A robot's shoulder roll drive, 76 mm in diameter, lies fore and aft and swings with the arm; this cover closes its front half. The datum is the point where the roll axis crosses the lateral pitch axis. A bracket behind the drive has its front face 25 mm to the rear, with 3.4 mm holes 35 mm toward the torso and 33 mm above and below the axis, and screws come through it from behind. Two ribs stand 16 mm forward from that face, 21 to 38 mm above and below the axis; they start 40 mm inboard and run on toward the torso. The rear cover meets this one 3 mm behind the datum. An arm bracket turns just ahead, with its face 31 mm forward. The arm's own cover turns with it, from 10° inward to 150° outward: its rim passes 30.8 mm forward, and the crest of its floor lies 44.5 mm below the axis when the arm hangs. The torso's ring ends 79 mm inboard. Left and right arms take the same part, the right one turned half round about the fore-and-aft axis. It bears no load but knocks, and 120 are needed a year.

Moving neighbours set the outside: a half-round of 43 mm radius about the roll axis, carried straight inboard for 78 mm. That leaves 1 mm to the torso's ring and the turning bracket, and 0.8 mm to the rim of the arm's cover. The floor of that cover clears the half-round by 1.5 mm, but with the arm 10° inward its crest comes under the straight part, 44.5 x cos 10° = 43.8 mm below the axis, and 0.8 mm is left. The shape is the same above and below the axis, so one part serves both arms.

It is PA12 printed in powder, sanded and painted, with 2.5 mm walls and an 8 mm edge radius. The front has a 77 mm hole round the drive, and the inboard end is open.

The screws arrive from behind the bracket, 22 mm beyond the seam. Two 8 mm posts therefore run from the front wall past the seam and land on the bracket, with 2.3 mm pilot holes 9 mm deep. They stand 48 mm from the roll axis, so they pass the drive's case by 6 mm. They pass the bracket's ribs by 1 mm; 10 mm posts would touch them. No screw shows at the front.

CAD program (build123d, mm):

```python
"""Barrel front."""

from collections import namedtuple
from functools import cache
from build123d import *

X = Vector(1, 0, 0)
Y = Vector(0, 1, 0)
DOWN = (Align.CENTER, Align.CENTER, Align.MAX)
SIDES = (1, -1)  # above and below the roll axis
WALL, GAP, SEAM = 2.5, 1, 0.2  # printed covers: wall, running gap, gap at a fixed seam
CLEAR = {3: 3.4, 4: 4.5, 5: 5.5, 6: 6.6, 8: 9}
BOSS_D, WELL_D, BOSS_SEAT, PILOT_HOLE = 10, 6.5, 3, 2.3  # cover bosses for M3 and 2.9 thread-forming screws
Drive = namedtuple("Drive", "name d length flange_d m out_bolts out_pilot case_bolts case_pilot bore")
LARGE = Drive("Large actuator", 76, 56, 48, 4, (36, 6, 30), 18, (62, 6, 30), 44, 14)
BARREL_R, BARREL_Y, BARREL_SEAM, BARREL_EDGE, BARREL_SCREWS = 43, (-30, 37), 3, 8, [(-35, s * 33) for s in SIDES]
SHOULDER_PITCH = Plane((-78, 0, 0), x_dir=Y, z_dir=X)
SHOULDER_ROLL = Plane((0, -31, 0), x_dir=-X, z_dir=-Y)
BRACKET_T = 7


def facing(point, way):
    """A place at point whose z looks along way."""
    return Location(Plane(Vector(point), z_dir=way))


def across_y(points, y):
    return [Vector(x, y, z) for x, z in points]


def moved(points, by):
    return [Vector(p) + by for p in points]


def pegs(points, way, d, length):
    return [Solid.make_cylinder(d / 2, length, Plane(Vector(p), z_dir=way)) for p in points]


def slab(x, y, z):
    """A box between the limits on each axis."""
    low, high = zip(*(sorted(v) for v in (x, y, z)))
    return Solid.make_box(*(b - a for a, b in zip(low, high)), Plane(low))


def drill(points, way, d, depth, lead=0):
    with Locations(*[facing(p, -way) for p in points]):
        Cylinder(d / 2, depth, align=DOWN, mode=Mode.SUBTRACT)
        if lead:
            Cone(d / 2, d / 2 + lead, lead, align=DOWN, mode=Mode.SUBTRACT)


def screw_well(seats, way, grip=BOSS_SEAT, reach=70):
    """A cover's screw hole: clearance beyond the head's seat, and a well for head and driver."""
    add(pegs(moved(seats, -way), way, CLEAR[3], grip + 2), mode=Mode.SUBTRACT)
    add(pegs(seats, -way, WELL_D, reach), mode=Mode.SUBTRACT)


def rear_of(drive, plane):
    return plane.offset(-drive.length)


def hollow(outer, room, solid=()):
    """A cover: its skin less the room inside, in which bosses and pads stand."""
    add(outer)
    add(room.cut(*solid) if solid else room, mode=Mode.SUBTRACT)


def keep(solid):
    add(solid, mode=Mode.INTERSECT)


@cache
def barrel_body(inset=0):
    front, rear = BARREL_Y
    start = -SHOULDER_PITCH.origin.X
    with BuildPart() as skin:
        with BuildSketch(Plane.XZ.offset(inset - rear)):
            Circle(BARREL_R - inset)
            Rectangle(start + inset, 2 * (BARREL_R - inset), align=(Align.MAX, Align.CENTER))
        extrude(amount=rear - front - 2 * inset)
        fillet([e for e in skin.edges() if e.center().X > 1 - start and abs(abs(e.center().Y - (front + rear) / 2) - (rear - front) / 2 + inset) < 0.1], BARREL_EDGE - inset)
    return skin.part.solid()


end = -1

plate = rear_of(LARGE, SHOULDER_ROLL).origin.Y
bosses = pegs(across_y(BARREL_SCREWS, plate + BRACKET_T), Y, BOSS_D, 10) if end > 0 else pegs(across_y(BARREL_SCREWS, plate), -Y, BOSS_D - 2, 54)
with BuildPart() as part:
    hollow(barrel_body(), barrel_body(WALL))
    keep(slab((-100, 100), (BARREL_SEAM + end * SEAM, end * 50), (-50, 50)))
    add([b & barrel_body() for b in bosses])
    drill([(0, 0, 0)], Y * end, LARGE.d + GAP if end < 0 else LARGE.d + 2 * GAP, 50)
    if end > 0:
        screw_well(across_y(BARREL_SCREWS, plate + BRACKET_T + 2), -Y, 2)
    else:
        drill(across_y(BARREL_SCREWS, plate), -Y, PILOT_HOLE, 9)

result = part.part
```
